A robot vacuum rests its nose on one swivelling caster. This part joins the caster's wheel to its steel stem, turns freely with it, and should give hair little to wind round.

Heights are from the floor, on the swivel axis.

- Stem: 4 mm, its foot 6 mm long, pointing down from a 7 mm collar that seats at z 34.
- Wheel: 25 mm across, 20.2 wide at its hub, trailing the swivel axis by 7 mm, on a steel axle 2 x 28 at z 12.5. The owner takes the wheel out by hand to clean it.
- Recess in the robot's belly: round, 45 mm across at its mouth and 44.4 near its roof, which is at z 36.3.

At rest it carries 5 N. Set down nose first, the robot puts all of its 27 N on the wheel. Dust, hair and damp floors. We need 100,000 a year.

Hair is the main enemy here, so the fork is a round bowl that nearly fills its recess: 43.2 mm across, with about 0.65 mm of gap at its upper edge. It reaches down to 5 mm above the floor.

Acetal suits it: it slides, shrugs off water, and is springy enough for a snap. The bowl is hollowed from above to 2 mm walls in front; the two corners beside the wheel's rear stay solid and may sink a little.

The wheel's pocket is open below and behind, with 1.2 mm over the wheel. The 2 mm axle snaps up into two notches, past four short ribs. Lips along the whole notch, 1.7 mm apart, would keep the wheel from coming out by hand: each grips 3.6 mm of pin and is backed by a solid wall, at roughly 2700 × 3.6 / 4 = 2400 N/mm. Pressed back by 0.12 mm on the way out, four such lips hold the axle with some 500 N, where fingers manage about 40 N. So the notches are 2.1 mm wide just below the axle, and of each lip only a rib 0.5 mm long is left, with 1.85 mm between facing ribs. A rib has roughly 2700 × 0.5 / 4 = 340 N/mm and is pressed back by 0.06 mm when the pull is greatest. With 0.2 for the slope at which the pin meets it and 0.2 for friction, the four let go at about 4 × 340 × 0.06 × 0.4 = 33 N. The sum is rough, and the ribs will flatten a little with use: the first mouldings must prove the pull, new and after a hundred cleanings.

In the middle a 9 mm boss takes the stem in a 3.95 mm hole, 6.4 mm deep, so that the collar seats before the stem's foot does. The hole's 0.4 mm lead-in and the 0.5 mm bevel of the stem's foot leave a seat 5.1 mm long. With 27 N trailing by 7 mm the stem pries with 190 N mm: 6 × 190 / (4 × 5.1²) = 11 MPa at the ends of its seat, which acetal bears.

CAD program (build123d, mm):

```python
"""Caster fork."""

from math import hypot
from build123d import *

WALL = 2
DRAFT = 0.6
COVE = WALL / 2  # radius of inside corners
BELLY = 10
PRESS = 0.05
CASTER_ROOF = 36.3
CASTER_D = 25
CASTER_W = 20
CASTER_TRAIL = 7
STEM_D = 4
STEM_COLLAR = (7, 1.2)
STEM_FOOT = 6
AXLE_RIB = (11.95, 12.45)  # ends of the ribs that hold the axle, from its middle


def poly(points, r=0):
    with BuildSketch() as s:
        Polygon(*points, align=None)
        if r:
            fillet(s.vertices(), r)
    return s.sketch


def rect(x0, x1, y0, y1, r=0):
    return poly([(x0, y0), (x1, y0), (x1, y1), (x0, y1)], r)


def discs(places, d):
    with BuildSketch() as s:
        with Locations(*[p[:2] for p in places]):
            Circle(d / 2)
    return s.sketch


def disc(d, at=(0, 0)):
    return discs([at], d)


def section(points):
    """A closed outline; a point with a third item "arc" is the middle of an arc between its neighbours."""
    edges = []
    for before, here, after in zip(points[-1:] + points, points, points[1:] + points[:1]):
        if len(here) == 3:
            edges.append(Edge.make_three_point_arc(before, here[:2], after))
        elif len(after) == 2:
            edges.append(Edge.make_line(here, after))
    with BuildSketch() as s:
        add(Face(Wire(edges)))
    return s.sketch


def prism(sketch, z0, z1, taper=DRAFT):
    """The sketch at z0, extruded to z1; it narrows on the way by the taper."""
    with BuildPart() as p:
        extrude(sketch.moved(Pos(0, 0, z0)), amount=z1 - z0, dir=(0, 0, 1))
    neutral = Plane((0, 0, z0), z_dir=(0, 0, 1 if z1 > z0 else -1))
    return [s.draft([f for f in s.faces() if abs(f.normal_at().Z) < 0.5], neutral, taper) if taper else s for s in p.solids()]


def pad(sketch, z0, z1, taper=DRAFT):
    add(prism(sketch, z0, z1, taper))


def pocket(sketch, z0, z1, taper=DRAFT):
    add(prism(sketch, z0, z1, taper), mode=Mode.SUBTRACT)


def fit_bore(places, d, mouth, end, lead=0.4):
    """Seats of bearings and pins, with a lead-in chamfer at the mouth."""
    way = 1 if end > mouth else -1
    for at in places:
        cut(turned([(0, mouth), (d / 2 + lead, mouth), (d / 2, mouth + way * lead), (d / 2, end), (0, end)], at=at))


def inside_corners(piece, least=3):
    """The edges, at least so long, in which two faces meet in a sharp inside corner."""
    sides = {}
    for face in piece.faces():
        for edge in face.edges():
            sides.setdefault(edge, []).append((edge, face))
    corners = ShapeList()
    for (edge, first), (_, second) in (pair for edge, pair in sides.items() if len(pair) == 2 and edge.length >= least):
        a, b = first.normal_at(edge @ 0.5), second.normal_at(edge @ 0.5)
        if a.get_angle(b) > 50 and a.cross(b).dot(edge % 0.5) < 0:
            corners.append(edge)
    return corners


def cut(solids):
    add(solids, mode=Mode.SUBTRACT)


def trim(solids):
    add(solids, mode=Mode.INTERSECT)


def turned(points, start=0, sweep=360, at=(0, 0)):
    """An (r, z) section revolved about an upright axis."""
    with BuildPart() as p:
        revolve((Plane.XZ * section(points)).face(), Axis.Z, sweep)
    return [p.solid().moved(Location((*at, 0), start))]


def across(sketch, x0, x1):
    """A (y, z) sketch extruded along x."""
    return [s.moved(Plane.YZ.location) for s in prism(sketch, x0, x1, 0)]


def vault(x0, x1, y0, y1, top, r, cove=0, taper=DRAFT):
    """A drafted well that opens downward, with its two upper edges along x rounded, and a cove round each end wall."""
    with BuildPart() as p:
        pad(rect(x0, x1, y0, y1), BELLY - 5, top, taper)
        fillet(p.faces().sort_by(Axis.Z)[-1].edges().filter_by(Axis.X), r)
        if cove:
            ends = p.faces().sort_by(Axis.X)
            fillet([e for e in ends[0].edges() + ends[-1].edges() if e.center().Z > BELLY], cove)
    return list(p.solids())


FORK_TOP = CASTER_ROOF - 1.1 - STEM_COLLAR[1]


def caster_bowl(t):
    return turned([(0, 5 + t), (10, 5 + t), (18.2 - 0.7 * t, 9.6 + 0.7 * t, "arc"), (21.4 - t, 19), (21.6 - t, 28.5 + t), (0, 28.5 + t)], 90)


def caster_pocket(t):
    half = CASTER_W / 2 + 0.4 + t
    return vault(-half, half, CASTER_TRAIL - CASTER_D / 2 - 1 - t, 40, CASTER_D + 1.2 + t, 7 + t)


def axle_notch(y, z, d, x0, x1):
    """A seat that an axle snaps into from below."""
    lip = d / 2 - 0.075
    return across(section([(y - lip - 0.4, z - 9), (y + lip + 0.4, z - 9), (y + lip, z - 0.19 * d), (y, z + d / 2, "arc"), (y - lip, z - 0.19 * d)]), x0, x1)


def axle_channel(y, z, d, x0, x1):
    """Widens a notch below its axle, so that no lip is left there."""
    half = d / 2 + 0.05
    return across(poly([(y - half - 0.4, z - 9), (y + half + 0.4, z - 9), (y + half, z), (y - half, z)]), x0, x1)


with BuildPart() as room:
    add(caster_bowl(WALL))
    trim(prism(rect(-25, 25, -25, CASTER_TRAIL + 4), 32, 0))
    cut(caster_pocket(WALL))
    pocket(rect(-16, 16, CASTER_TRAIL - 2.6, CASTER_TRAIL + 6), CASTER_D / 2 + 2.6, 0, -DRAFT)
with BuildPart() as p:
    add(caster_bowl(0))
    cut(list(room.solids()))
    fillet([e for e in inside_corners(p.part) if e.center().Z < 9.5 and e.center().Y < 0], 0.8)  # the pocket's foot
    pad(disc(STEM_D + 5), FORK_TOP, 24, -DRAFT)
    fillet([e for e in inside_corners(p.part) if hypot(*tuple(e @ 0.5)[:2]) < STEM_D + 1], 0.8)  # the stem's boss
    cut(caster_pocket(0))
    fillet([e for e in inside_corners(p.part) if abs(abs((e @ 0.5).X) - CASTER_W / 2) < 0.5 and (e @ 0.5).Z < CASTER_D + 1.3], COVE)  # the wheel's pocket
    cut(axle_notch(CASTER_TRAIL, CASTER_D / 2, 2, -14.4, 14.4))
    for x0, x1 in ((-14.4, -AXLE_RIB[1]), (-AXLE_RIB[0], AXLE_RIB[0]), (AXLE_RIB[1], 14.4)):  # only a short rib of each lip stays, so that the wheel comes out by hand
        cut(axle_channel(CASTER_TRAIL, CASTER_D / 2, 2, x0, x1))
    fit_bore([(0, 0)], STEM_D - PRESS, FORK_TOP, FORK_TOP - STEM_FOOT - 0.4)

result = p.part
```
